On each flank of a robot's forearm a belt runs between two pulleys, and needs a lid against oil, scale and fingers. The flank is a flat face with round ends of 55 mm radius, their centres 355 mm apart. From the rear centre, M4 threads lie at 0, 95, 190 and 285 mm, each 48 mm above and below the middle line, and two more at 355 mm, 49 mm above and below. Pulleys and shafts stand up to 21 mm out of the face. The lid is knocked by blanks now and then and comes off for belt changes. Both flanks take the same piece, 800 a year in all.

The lid is a shallow dish with ten screw places and gets knocks, so it is cast in A356. At 800 a year a sand pattern pays, and a die-casting tool would not. As it carries no load, it needs no heat treatment.

Its outline follows the flank 2 mm inside the edge: 53 mm end radii, 461 mm long in all. It is 28 mm high with a 4 mm roof, so 24 mm are free inside and the pulleys clear it by 3 mm. The large outer rounding lets blanks slide off.

The screws sit in notches that open outward, on seats 8 mm thick. Short screws then do, and their heads don't stand proud. The notches are cast, and the cutter only faces their floors.

The joint face is milled flat and bedded in sealant, as bare metal would let oil creep in between the screws. Its edge has a 0.5 mm chamfer, as hands hold it there.

The part in CadQuery (millimetres):

```python
"""Side cover. The flank's rear centre is at x = 440, y = 0; the joint face is z = 0, and the lid rises along z."""

import math
import cadquery as cq

FOREARM = 795
DRAFT = 1.5
EDGE = 0.5
CLEARANCE = {4: 4.5}
COVER_WALL = 4
COVER_SEAT = 8
BODY_X0 = 440
SIDE_COVER_R, SIDE_COVER_H = 53, 28
SIDE_SCREW_Z, SIDE_SCREW_X, FORK_SCREW_Z = 48, (440, 535, 630, 725), 49
NOTCH_WIDTH, NOTCH_RUN = 10, 14


def drafted(a, b, at, run, r, angle=0, draft=DRAFT):
    """A cast body or pocket round two circles, run apart, that narrows from level a to level b."""
    lean = (b - a) * math.tan(math.radians(draft))
    return (
        cq.Workplane("XY", origin=(*at, a))
        .slot2D(run + 2 * r, 2 * r, angle)
        .workplane(offset=b - a)
        .slot2D(run + 2 * (r - lean), 2 * (r - lean), angle)
        .loft(ruled=True)
    )


SIDE_SCREWS = [(x, side * SIDE_SCREW_Z) for x in SIDE_SCREW_X for side in (-1, 1)]
SIDE_SCREWS += [(FOREARM, side * FORK_SCREW_Z) for side in (-1, 1)]
NOTCHES = [(x, y + math.copysign(NOTCH_RUN / 2, y)) for x, y in SIDE_SCREWS]
MIDDLE, LENGTH = ((BODY_X0 + FOREARM) / 2, 0), FOREARM - BODY_X0

# the cast lid and its hollow, which leaves a boss round each screw
body = drafted(-2, SIDE_COVER_H, MIDDLE, LENGTH, SIDE_COVER_R).faces(">Z").edges().fillet(14)
hollow = (
    drafted(-3, SIDE_COVER_H - COVER_WALL, MIDDLE, LENGTH, SIDE_COVER_R - COVER_WALL)
    .faces(">Z")
    .edges()
    .fillet(14 - COVER_WALL)
)
boss_top = 8.5 + SIDE_COVER_H * 0.027
boss_height = SIDE_COVER_H + 4
boss_foot = boss_top - boss_height * math.tan(math.radians(DRAFT))
for x, y in SIDE_SCREWS:
    hollow = hollow.cut(
        cq.Workplane(obj=cq.Solid.makeCone(boss_foot, boss_top, boss_height, cq.Vector(x, y, -4), cq.Vector(0, 0, 1)))
    )
cover = body.cut(hollow)

# The screws' notches are cast, so that the cutter leaves an edge only at their floors.
floor = COVER_SEAT + 2
for at in NOTCHES:
    cover = cover.cut(drafted(floor, SIDE_COVER_H + 1, at, NOTCH_RUN, NOTCH_WIDTH / 2, angle=90, draft=-DRAFT))

# screw notches
cover = cover.cut(
    cq.Workplane("XY", origin=(0, 0, COVER_SEAT))
    .pushPoints(NOTCHES)
    .slot2D(NOTCH_RUN + NOTCH_WIDTH, NOTCH_WIDTH, 90)
    .extrude(floor - COVER_SEAT)
)

# joint face, with its edge broken at 45 degrees
cover = cover.intersect(drafted(0, SIDE_COVER_H + 1, MIDDLE, LENGTH, SIDE_COVER_R - EDGE, draft=-45))

# screw holes
result = cover.cut(
    cq.Workplane("XY").pushPoints(SIDE_SCREWS).circle(CLEARANCE[4] / 2).extrude(COVER_SEAT + 1)
)
```
